Two equal arms, one 30 mm above the other, carry a mower's cutting deck and keep it level: 120,000 a year, and one design must serve both places. From the rear pivot, the deck's pivot lies 88 mm ahead; both use 4.95 mm steel pins. The arm straddles parts 49.2 mm wide and must fit a pin grip of 58.4. The arm swings 13 degrees down and 17 up. A cam ring, 18.4 to 22 mm in radius on a flange of 24, stands on the centre line 52 mm ahead and lifts the upper arm on the left side only, through a 5 x 16 mm pin that the arm holds. Under the lower arm a spring of 8.4 mm bore pushes with 12 N, 17 mm ahead, its top 6 mm below the pivot. The bracket's cheeks end 8 mm ahead. The deck weighs 14 N, 70 N in knocks, and must hardly roll.

The cam lifts one side, so the arm's real task is to carry that lift across to the other. Two side plates, 4 mm thick and 13 high, are joined by a cross bar in the only free place, between cheeks and cam. In a knock the far side takes 35 N at 88 mm, which twists the bar with 3.1 N·m.

The bar is therefore a closed box, 11 x 12 mm with 2.5 mm walls: 3,080 / (2 x 81 x 2.5) = 7.6 MPa. Slit open, the same section would twist about ten times as far. Slides core it from both ends as far as a middle web, which stands over the spring. Where the bar meets the side plates, its front and rear corners have a radius of 1 mm, because glass-filled nylon cracks from sharp inside corners under repeated knocks. This radius still clears the cheeks at full swing.

Glass-filled nylon gives stiffness and a good bearing for steel pins. The eyes are reamed to 5.0 mm after moulding, because their play adds to the roll. The cam's pin is pressed into a boss 8 mm deep. Bosses on both sides and spring pegs above and below make one moulding fit both places.

CAD program (CadQuery, mm):

```python
"""Lift arm."""

import math
import cadquery as cq

DRAFT = 0.7
COVE, RIB_COVE = 1.5, 1.0  # radii in the cross bar's hollow, and of its front and rear corners at the side plates
SUNK = 0.02  # those corners' coves end so far inside the plates
KNOB_Y = -64


def lean(height, draft=DRAFT):
    return abs(height) * math.tan(math.radians(draft))


SPRING_Y = -29
ARM_L = 88
ARM_PIVOT_Y = -12
ARM_X, ARM_T, EYE_R, LIFT_PIN_D = 25, 4, 6.5, 5
FOLLOWER_X, FOLLOWER_L = 17, 16
BAR_W, BAR_H, BAR_WALL = 11, 12, 2.5  # each arm's cross bar is a closed box: it carries the cam's lift from the follower's side to the other

follower, bar = KNOB_Y - ARM_PIVOT_Y, SPRING_Y - ARM_PIVOT_Y

# side plate, thickest at mid-height, with the follower's seat on its outside
plate = (
    cq.Workplane("XZ", origin=(0, -ARM_L / 2, 0))
    .polyline([
        (ARM_X + 0.1, -EYE_R),
        (ARM_X + ARM_T - 0.1, -EYE_R),
        (ARM_X + ARM_T, 0),
        (ARM_X + ARM_T - 0.1, EYE_R),
        (ARM_X + 0.1, EYE_R),
        (ARM_X, 0),
    ])
    .close()
    .extrude(ARM_L, both=True)
)
plate_outline = (
    cq.Workplane("YZ", origin=(0, -ARM_L / 2, 0))
    .slot2D(ARM_L + 2 * EYE_R - 0.2, 2 * EYE_R - 0.2)
    .extrude(40)
)
seat = (
    cq.Workplane("YZ", origin=(ARM_X + 1, follower, 0))
    .circle(10 / 2)
    .extrude(FOLLOWER_X + FOLLOWER_L - ARM_X - 1, taper=1)
)
side = plate.intersect(plate_outline).union(seat)

# the cross bar's outline: each end runs in coves into its side plate
root = ARM_X + SUNK
cove_y = BAR_W / 2 + RIB_COVE
flanks = (
    cq.Workplane("XY", origin=(0, bar, 0))
    .pushPoints([(0, -cove_y), (0, cove_y)])
    .slot2D(2 * root, 2 * RIB_COVE)
    .extrude(BAR_H, taper=-1)
)
cross_bar = (
    cq.Workplane("XY", origin=(0, bar, 0))
    .box(2 * (ARM_X + 1), 2 * cove_y, BAR_H)
    .cut(flanks)
    .cut(flanks.mirror("XY"))
)

# spring seat: a drafted ring on the top and bottom of the bar
ring = (
    cq.Workplane("XZ", origin=(0, bar, 0))
    .polyline([
        (4 / 2 - lean(3, 3), BAR_H / 2),
        (7.6 / 2, BAR_H / 2),
        (7.6 / 2 - lean(3, 3), BAR_H / 2 + 3),
        (4 / 2, BAR_H / 2 + 3),
    ])
    .close()
    .revolve(360, (0, 0, 0), (0, 1, 0))
)

# the cross bar's hollow as far as the wall over the spring
inset = BAR_WALL + lean(ARM_X)
hollow = (
    cq.Workplane("YZ", origin=(BAR_WALL / 2, bar, 0))
    .placeSketch(
        cq.Sketch()
        .rect(BAR_W - 2 * inset, BAR_H - 2 * inset)
        .vertices()
        .fillet(BAR_WALL + COVE - inset)
    )
    .extrude(60 - BAR_WALL / 2, taper=-DRAFT)
)

# the two eyes, and the bore of the follower's seat
eyes = (
    cq.Workplane("YZ", origin=(-60, 0, 0))
    .pushPoints([(0, 0), (-ARM_L, 0)])
    .circle(LIFT_PIN_D / 2)
    .extrude(120)
)
bore = (
    cq.Workplane("YZ", origin=(-60, follower, 0))
    .circle((LIFT_PIN_D - 0.05) / 2)
    .extrude(120)
)

arm = (
    cross_bar
    .union(side)
    .union(side.mirror("YZ"))
    .union(ring)
    .union(ring.mirror("XY"))
    .cut(hollow)
    .cut(hollow.mirror("YZ"))
    .cut(eyes)
    .cut(bore)
)

result = arm
```
